In a belt drive the motor slides in slots to tension the belt. Its screws pull on a steel plate inside the housing, and an M5 x 20 screw draws that plate outward. This part is the fixed anchor for that screw's head.

- Datum: the housing's floor. The plate's M5 thread runs parallel to it, 4.8 mm up, and faces the anchor.
- The floor has two M4 threads 22 mm apart, one on each side of the M5 screw's line, 8.8 mm beyond the plate's edge.
- The plate moves 2 mm either way from its middle position and must not touch the anchor.
- From the plate's edge to the housing's end cover there are at least 20 mm, screw head included.
- Pull: up to 600 N, steady.
- Dry, enclosed. 600 a year, for two drive sizes.

A short piece of square bar does this. With 9.525 mm bar, a hole at half height meets the plate's thread 4.8 mm up with no milling. The bar stands 4 mm from the plate, which leaves 2 mm at the end of the motor's travel. Gap, bar and a 5 mm screw head add up to 18.5 of the 20 mm.

The length is 32 mm, with two 4.5 mm holes 22 mm apart and a 5.5 mm cross hole between them. As a beam between its screws it sees 600 × 22/4 = 3,300 N mm. The section left beside the cross hole has 4.03 × 9.53²/6 = 61 mm³, so the stress is 54 MPa, easy for 6061-T6. Two M4 screws at about 4 kN each hold 1.2 kN by friction at 0.15, twice the pull.

It is sawn, drilled in a jig and tumbled; one part serves both drives.

The model, in build123d:

```python
"""Tension block."""

import math
from collections import namedtuple
from functools import cache
from build123d import *

Screw = namedtuple("Screw", "d length")
PITCH = {3: 0.5, 4: 0.7, 5: 0.8, 6: 1, 8: 1.25, 10: 1.5}
CLEAR = {3: 3.4, 4: 4.5, 5: 5.5, 6: 6.6, 8: 9}  # ISO 273, medium
LEAD_IN = 0.5
TENSION_BLOCK, TENSION_HOLES, TENSION_SCREW = (9.525, 32), 22, Screw(4, 16)  # square bar and its length
JACK_SCREW = Screw(5, 20)
DOWN = (0, 0, -1)
AFT = (-1, 0, 0)
SIDES = (1, -1)
ON_TOP, HANGING = (Align.CENTER, Align.CENTER, Align.MIN), (Align.CENTER, Align.CENTER, Align.MAX)
Holes = namedtuple("Holes", "label kind d depth way points through", defaults=[False])


def core_depth(holes):
    """How deep the full diameter of the first drill goes in a blind hole."""
    return holes.depth + (2 * PITCH[holes.d] if holes.kind == "tapped" else 1 if holes.kind == "reamed" else 0)


def core_d(holes):
    return math.ceil(10 * (holes.d - PITCH[holes.d])) / 10 if holes.kind == "tapped" else round(holes.d - 0.2, 1)


def sink(table):
    """Cuts a table of holes into the part being built."""
    for holes in table:
        with Locations(*[Plane(point, z_dir=-Vector(holes.way)) for point in holes.points]):
            Cylinder(holes.d / 2, holes.depth, align=HANGING, mode=Mode.SUBTRACT)
            if holes.kind in ("tapped", "reamed") and not holes.through:
                Cylinder(core_d(holes) / 2, core_depth(holes), align=HANGING, mode=Mode.SUBTRACT)
            if holes.kind == "pointed":
                with Locations((0, 0, -holes.depth)):
                    Cone(0, holes.d / 2, 0.3 * holes.d, align=HANGING, mode=Mode.SUBTRACT)
            if holes.kind == "bored":
                Cone(holes.d / 2 - LEAD_IN, holes.d / 2 + LEAD_IN, 2 * LEAD_IN, mode=Mode.SUBTRACT)


def both(*values):
    return sorted({side * value for value in values for side in SIDES})


def tension_block_holes():
    bar = TENSION_BLOCK[0]
    return [
        Holes("screws", "drilled", CLEAR[TENSION_SCREW.d], bar, DOWN, [(0, y, bar) for y in both(TENSION_HOLES / 2)], True),
        Holes("jack screw", "drilled", CLEAR[JACK_SCREW.d], bar, AFT, [(bar / 2, 0, bar / 2)], True),
    ]


@cache
def make_tension_block():
    bar, length = TENSION_BLOCK
    with BuildPart() as block:
        Box(bar, length, bar, align=ON_TOP)
        sink(tension_block_holes())
    return block.part


result = make_tension_block()
```
